Three wires, each 1.3 mm over the insulation, leave a servo side by side through a notch in the case's end wall. We need the seal between wires and case.

The notch is 5.6 mm wide and 4.0 mm high, in a wall 1.5 mm thick, and open at the bottom. A lid with a 1.7 mm wall closes it from below. Their outer faces are flush. An O-ring of 0.7 mm cord lies in a groove in the lid's rim, 0.85 mm in from the outer face, and runs on under the notch. Inside, a circuit board lies level with a line 0.9 mm below the joint, its edge about 2 mm in from the outer face. Outside, the bay leaves 3 mm before the lead has to bend.

People unplug servos by the lead, so it must not pull through. Grease, mud and a dunking to 1 m are to be expected, from -10 to 50 °C outside and hotter at the case. Volume: 20,000 a year.

The notch is open below, so the seal can be dropped in with the wires already threaded and then squeezed by the lid. I make its neck 5.9 x 4.3 mm, 0.3 mm over the notch each way. That pressure closes the rubber on the case and on the wires together.

The holes are 1.1 mm for 1.3 mm wires, and 1.75 mm apart. At 1.3 mm apart and joined by a slot 0.4 mm high, they would let the wires touch, and that does not seal: beside each line of contact a valley is left, still 0.06 mm wide at the slot's edge, and the rubber does not reach its bottom, so a dunking to 1 m gets in. The notch has room for rubber between the wires: 0.65 mm is moulded between the holes and at either side, and the wires and the notch squeeze it to about 0.4 mm. So rubber presses on each wire all round.

Flanges of 0.8 mm stand 1.7 mm apart and trap both walls, so the inner one keeps the grommet in. Friction alone would hold the wires in it too weakly: at about 1 MPa on the neck's 21 mm² of insulation and a friction of 0.5, some 10 N, and less with grease. A harder tug would slide them and pull at their solder joints on the board. So the wires are bonded into the holes with toughened instant adhesive as they are threaded: over the grommet's 3.9 mm that is 48 mm², which at 1 MPa holds 48 N. For this I ask for a lead insulated in PVC rated for 105 °C, as silicone does not bond and the case gets to about 90 °C. The inner flange then gives way first: it laps the walls only above and below, and its 9.4 mm² of rubber hold about 19 N at 2 MPa in shear. The neck's friction in the notch adds up to 15 N, less with grease. A plug with three contacts lets go at about 10 N, so the lead stays in. The inner flange ends level with the board. A 0.6 mm nose supports the wires outside. NBR stands grease, and it is soft enough for the inner flange to strip out of a simple compression mould.

The part in FreeCAD (millimetres):

```python
"""Lead grommet. Drawn free: the case's notch and the lid squeeze its neck onto the three wires.

The origin lies on the walls' outer face, midway up the notch and so 2 mm above the joint; +X points out of the case.
"""

import FreeCAD as App
import Part
from FreeCAD import Vector
import math

BASE_H = 5.4
CASE_H = 17.4
CASE_TOP = BASE_H + CASE_H
WALL = 1.5
SPIGOT_H = 0.8
BASE_WALL = 1.7
MOTOR_L = 17.5
MOTOR_Z = CASE_TOP - SPIGOT_H
BOARD_TOP = MOTOR_Z - MOTOR_L
WIRE_PITCH = 1.75  # leaves rubber all round each 1.3 mm wire
NOTCH_W, NOTCH_H = 5.6, 4.0
LEAD_Z = BASE_H + NOTCH_H / 2
GROMMET_FLANGE, GROMMET_LIP, NOSE_L = 0.8, 0.9, 0.6
GROMMET_SQUEEZE, WIRE_HOLE_D = 0.3, 1.1


def block(x, length, width, height):
    """A box from x along +X, centred on the X axis."""
    return Part.makeBox(length, width, height, Vector(x, -width / 2, -height / 2))


def rounded_rectangle(x, width, height, radius):
    """A closed wire across the X axis, centred on it."""
    cy, cz = width / 2 - radius, height / 2 - radius
    corners = [(cy, cz, 0), (-cy, cz, 90), (-cy, -cz, 180), (cy, -cz, 270)]
    arcs = []
    for y, z, start in corners:
        points = []
        for angle in (start, start + 45, start + 90):
            a = math.radians(angle)
            points.append(Vector(x, y + radius * math.cos(a), z + radius * math.sin(a)))
        arcs.append((points[0], points[1], points[2]))
    edges = []
    for i, (p1, p2, p3) in enumerate(arcs):
        edges.append(Part.Arc(p1, p2, p3).toShape())
        edges.append(Part.LineSegment(p3, arcs[(i + 1) % 4][0]).toShape())
    return Part.Wire(edges)


neck = block(-BASE_WALL, BASE_WALL, NOTCH_W + GROMMET_SQUEEZE, NOTCH_H + GROMMET_SQUEEZE)
inner_flange = block(
    -BASE_WALL - GROMMET_FLANGE, GROMMET_FLANGE, NOTCH_W + GROMMET_SQUEEZE, 2 * (LEAD_Z - BOARD_TOP)
)
outer_flange = Part.Face(
    rounded_rectangle(0, NOTCH_W + 2 * GROMMET_LIP, NOTCH_H + 2 * GROMMET_LIP, 1.5)
).extrude(Vector(GROMMET_FLANGE, 0, 0))

inset = NOSE_L * math.tan(math.radians(10))
nose = Part.makeLoft(
    [
        rounded_rectangle(GROMMET_FLANGE, NOTCH_W + 0.6, NOTCH_H, 1.2),
        rounded_rectangle(
            GROMMET_FLANGE + NOSE_L, NOTCH_W + 0.6 - 2 * inset, NOTCH_H - 2 * inset, 1.2 - inset
        ),
    ],
    True,
    True,
)

grommet = neck.multiFuse([inner_flange, outer_flange, nose]).removeSplitter()

for i in (-1, 0, 1):
    # the wires are bonded in
    hole = Part.makeCylinder(
        WIRE_HOLE_D / 2, 4 * WALL, Vector(-2 * WALL, i * WIRE_PITCH, 0), Vector(1, 0, 0)
    )
    grommet = grommet.cut(hole)

result = grommet
Part.show(result)
```
